- A removable cover for the battery bay in a field robot's side frame. The battery is drawn out through this opening.
- Datum: middle of the frame's lower edge, on its flat inboard face.
- Opening: 296 mm wide, from 45 to 628 mm up. The face around it is 390 mm wide.
- Threads in the face: M5, 165 mm to each side, at 100 and 520 mm up.
- The battery is 284 mm wide and stands from 50 to 550 mm up. Its plug and leads are on top.
- Above the battery, cables from the cabinet on the frame's outboard face leave the bay inboard, through this opening. Their plugs are up to 32 mm thick, in a row 590 mm up.
- Up to 15 mm may stand proud of the face, in line with the wheel hubs below.
- No working load; stems, thrown soil and washing water strike it.
- Four a year.

With no load to carry, a flat sheet is enough. It is cut from 1.52 mm 5052-H32 and powder coated. There are no folds, so it lies flat on the frame and stands only 1.5 mm proud, plus the screw heads. It weighs about 0.85 kg, easy to hold in one hand while the screws come out.

The panel is 380 mm wide. It laps the opening by 42 mm on each side and stays 5 mm inside the frame's edges. From the lower edge it rises 550 mm, level with the battery's top. The last 78 mm of the opening stay free, so that the cabinet's cables can pass.

Four 5.5 mm holes match the M5 threads, and the corners have a 4 mm radius. The panel keeps stems and soil off the battery's face, but they can enter by the free 78 mm and reach the plug and leads. It has no gasket, so it does not keep out water either. The battery and all plugs must be sealed themselves, and the gap must be cleared of stems at each wash, with the robot switched off.

The model, in CadQuery:

```python
"""Battery panel. x points inboard from the middle of the frame's thickness, so the brief's datum lies at x = 38.1; z points up."""

import cadquery as cq

BOTH = (1, -1)
CLEARANCE = {3: 3.4, 4: 4.5, 5: 5.5, 6: 6.6, 8: 9, 10: 11}

FRAME_W = 57.15
TRUSS_T = 9.53
FRAME_L = 380
FRAME_FACE = FRAME_W / 2 + TRUSS_T
PANEL_T, PANEL_H = 1.52, 550
PANEL_HOLES = [(s * 165, z) for s in BOTH for z in (100, 520)]

panel = (
    cq.Workplane("YZ", origin=(FRAME_FACE, 0, 0))
    .center(0, PANEL_H / 2)
    .rect(FRAME_L, PANEL_H)
    .extrude(PANEL_T)
    .edges("|X")
    .fillet(4)
    .faces(">X")
    .workplane(origin=(0, 0, 0))
    .pushPoints(PANEL_HOLES)
    .hole(CLEARANCE[5])
)

result = panel
```
